The etcher's plasma is lit by a coil round a ceramic cylinder of 310 mm outside diameter. It takes 1 kW at 13.56 MHz, and the matching network wants about 3 µH.

Datum: the cylinder's axis, with z = 0 at the lower connection. The coil ends in two level, straight leads that point to +x. Their ends are at x = 160, y = -163, z = 0 and at x = 160, y = +163, z = 75. The parts that connect to it are made to suit your coil, and three insulating combs are slotted to hold its turns.

An earthed deck lies at z = -65 and an earthed plate at z = 120. The combs sit on three earthed pillars, 16 mm thick, at radius 200. Keep at least 3 mm from earthed metal. The coil heats itself, and cooling water is available at 4 bar. We build 40 a year.

The leads lie on opposite sides, so the winding must have a whole number of turns and a half. At 163 mm radius and 75 mm height, 1.5 turns give about 1.1 µH, 2.5 give 3.0 and 3.5 give 5.8. I take 2.5 turns, which makes the pitch 30 mm.

The coil is a tube, so that water runs through the conductor itself. Copper of 8 mm with a 1 mm wall leaves a 6 mm waterway, 22 mm between turns and 4 mm of air to the ceramic. The pillars are 25 mm from the winding, and the earthed plate is 41 mm above the top turn.

Starting low on the -y side and running tangentially into the lead, the winding has to be left-handed. A short curve leads from each level end into the slope, so the tube has no kink.

Soft tube is wound in one length, without a joint inside the winding. It is then silver plated, because at this frequency the current flows only in the skin.

The part in build123d (millimetres):

```python
"""Coil."""

import math
from build123d import *

PX = (1, 0, 0)
NX = (-1, 0, 0)
CUT = Mode.SUBTRACT


def level(z):
    return Pos(0, 0, z)


COIL_R = 163
COIL_TUBE = 8
COIL_WALL = 1
COIL_PITCH = 30
COIL_TURNS = 2.5
COIL_LEAD = 160

rise, start = COIL_PITCH * COIL_TURNS, Vector(COIL_LEAD, -COIL_R, 0)
half_turn = Edge.make_helix(COIL_PITCH, COIL_PITCH / 2, COIL_R, lefthand=True)
climb = Vector(2 * math.pi * COIL_R, 0, COIL_PITCH).normalized()
with BuildPart() as coil:
    with BuildLine() as path:
        Line(start, (COIL_TUBE, -COIL_R, 0))
        Spline((COIL_TUBE, -COIL_R, 0), (0, -COIL_R, 0), tangents=(NX, (-climb.X, 0, climb.Z)))
        for k in range(round(2 * COIL_TURNS)):
            add(level(k * COIL_PITCH / 2) * Rot(0, 0, -90 - 180 * k) * half_turn)
        Spline((0, COIL_R, rise), (COIL_TUBE, COIL_R, rise), tangents=(climb, PX))
        Line((COIL_TUBE, COIL_R, rise), (COIL_LEAD, COIL_R, rise))
    with BuildSketch(Plane(start, z_dir=NX)):
        Circle(COIL_TUBE / 2)
        Circle(COIL_TUBE / 2 - COIL_WALL, mode=CUT)
    sweep(path=path.wire(), is_frenet=False)

result = coil.part
```
